A nitrile suction pad needs a stiff core that joins it to the hub above. The rubber is moulded and bonded round this part.

- Pad: 230 mm over its lip, with a raised centre of 150 mm that must enclose the core's rim.
- Hub: a flat face 58 mm in diameter. Its four M6 threads lie on a 44 mm circle at 55°, 135°, 225° and 305°.
- Air: the hub's 7 mm airway opens on the same circle at 0°. A press-in screen of 10 mm diameter must sit under it.
- A worn pad is changed from below with a hand key, and nothing may stand out toward the sheet.
- Load: 1,180 N of pull from the rubber.
- Surroundings: oil, dust and damp air.
- Quantity: 1,600 a year.

The plate must pass the pull from its rim to four screws near its middle. If all 1,180 N hung at the rim, 48 mm outside the screw circle, the 74 mm of that circle left between the holes would see about 130 N/mm² in 6 mm plate. S235 yields at 235, and the rubber really pulls further in.

The disc is 140 mm across, which leaves 5 mm of rubber round its rim under the 150 mm centre.

The outline is laser-cut. The holes are drilled in a jig, because the screen is pressed into one and the screw holes are countersunk. The countersinks, 13.6 mm wide on the sheet side, sink the M6 heads flush.

The screws' uneven spacing allows only one position, so the 10 mm hole always meets the airway. The plate is tumbled to take off its burrs, and zinc-plated against damp.

The model, in CadQuery:

```python
"""Pad plate. Vulcanised into the pad; z = 0 is the side that faces the hub"""

from math import cos, radians, sin
import cadquery as cq

THIN_PLATE = 6
HUB_PCD = 44
HUB_SCREW_ANGLES = (55, 135, 225, 305)  # uneven, so that a pad goes on only with its screen under the airway
PAD_PLATE_D = 140
SCREEN_D = 10
SINK_D = 13.6
HUB_CLEAR = 6.6
HUB_SCREWS = [(HUB_PCD / 2 * cos(radians(angle)), HUB_PCD / 2 * sin(radians(angle))) for angle in HUB_SCREW_ANGLES]

plate = (
    cq.Workplane("XY")
    .circle(PAD_PLATE_D / 2)
    .extrude(THIN_PLATE)
    .faces(">Z")
    .workplane()
    .pushPoints(HUB_SCREWS)
    .cskHole(HUB_CLEAR, SINK_D, 90)
    .pushPoints([(HUB_PCD / 2, 0)])
    .hole(SCREEN_D)
)

result = plate
```
